The dark front that goes over a pair of spectacles needs its left lens: polarising, filter category 3.

It is held by a steel sheet ring, 0.5 mm thick and 0.9 mm wide. Seen from the front, the ring's opening is a teardrop of 53.1 × 45.8 mm. Datum is the ring's back face, a sphere of 131.7 mm radius. Nothing may stand behind it, as the clear lens is close. In front there is room.

Fingers press the lens toward the eye, and it must not come out either way. It must stay sound from −10 to +50 °C while the steel grows less than it does. Both lenses together may weigh 6.5 g. The yearly need is 60,000 left lenses.

Polarising sheet clad in polycarbonate is light and can be domed hot. At 1.2 mm thick a lens weighs about 2.8 g. A groove round the steel edge would leave two lips of 0.35 mm at most, so there is only one lip, in front.

After doming, the lens is edged with the sheet's pass direction upright to within 5°, so that it cuts the glare off road and water, and a rebate 0.6 mm wide and 0.6 mm deep is milled round its back. This leaves a lip 0.6 mm thick that laps the ring by 0.4 mm and bears the push of a finger. The back lies flush with the ring's.

Elastic glue holds it the other way: 0.1 mm under the lip and 0.2 mm round the edge, about 140 mm² in all. A 30 K rise makes the lens grow about 0.04 mm a side more than the steel, which the 0.2 mm line takes up. The lens is laid in from the front without force.

The model, in CadQuery:

```python
"""Left sun lens. Laid into the carrier, the steel ring, from the front, without force, and bonded all round; its lip bears what pushes it toward the eye. X runs outward, Y to the back and Z up; the datum, the ring's back, is the sphere of radius CLIP_R round BALL."""

import math

import cadquery as cq

BASE_R, POLE_X = 130, 29  # rims, lenses and clip lie on a base 4 sphere, which comes furthest forward before the pupil
RIM_X, RIM_FLAT = 62, 3  # outer side of the spectacles' rim, whose outline the lens follows, and the straight in it
RIM_ARCS = [(13, 75), (72, 28), (14, 100), (49, 41)]  # (radius, sweep), over the top and down the nose
RIM_CLOSE = (106, 10)  # sweeps of the two arcs that close the loop
END_FRONT = 1.7
CLIP_RIM = 0.9
CLIP_OUT = -0.2
SUN_THICK, SUN_LIP, SUN_REBATE, SUN_PLAY = 1.2, 0.4, 0.6, 0.2  # the carrier's rim lies in a rebate behind the lens's lip, in elastic glue that lets the lens grow
BALL = (POLE_X, BASE_R, 0)
CLIP_R = BASE_R + END_FRONT  # the back of the carrier and its lenses


def chord(heading, sweep):
    """From start to end of an arc of radius 1 that sets out at a heading and turns left."""
    a, b = math.radians(heading), math.radians(heading + sweep)
    return cq.Vector(math.sin(b) - math.sin(a), math.cos(a) - math.cos(b))


def rim_arcs():
    """The arcs of the rim's outer face, from the top of its straight round to the bottom."""
    rest, heading = cq.Vector(0, -RIM_FLAT), 90
    for radius, sweep in RIM_ARCS:
        rest = rest - chord(heading, sweep) * radius
        heading += sweep
    a = chord(heading, RIM_CLOSE[0])
    b = chord(heading + RIM_CLOSE[0], RIM_CLOSE[1])
    return [*RIM_ARCS, *zip((rest.cross(b).z / a.cross(b).z, a.cross(rest).z / a.cross(b).z), RIM_CLOSE)]


def eye(grow=0):
    """The teardrop as a straight block, grown outward from the rim's outer face."""
    outline = (
        cq.Workplane("XZ", origin=(0, BASE_R / 10, 0))
        .moveTo(RIM_X + grow, -RIM_FLAT / 2)
        .lineTo(RIM_X + grow, RIM_FLAT / 2)
    )
    start, heading = cq.Vector(RIM_X + grow, RIM_FLAT / 2), 90
    for radius, sweep in rim_arcs():
        middle = start + chord(heading, sweep / 2) * (radius + grow)
        end = start + chord(heading, sweep) * (radius + grow)
        outline = outline.threePointArc((middle.x, middle.y), (end.x, end.y))
        start, heading = end, heading + sweep
    return outline.close().extrude(BASE_R / 5)


def dome(block, radius, thick):
    """A block cut down to a shell round the base curve's centre."""
    outer = cq.Workplane("XY", origin=BALL).sphere(radius + thick)
    inner = cq.Workplane("XY", origin=BALL).sphere(radius)
    return block.intersect(outer).cut(inner)


SUN_EDGE, SUN_ROOT = CLIP_OUT - CLIP_RIM + SUN_LIP, CLIP_OUT - CLIP_RIM - SUN_PLAY

rebate = dome(eye().cut(eye(SUN_ROOT)), BASE_R, END_FRONT + SUN_REBATE)
result = dome(eye(SUN_EDGE), CLIP_R, SUN_THICK).cut(rebate)
```
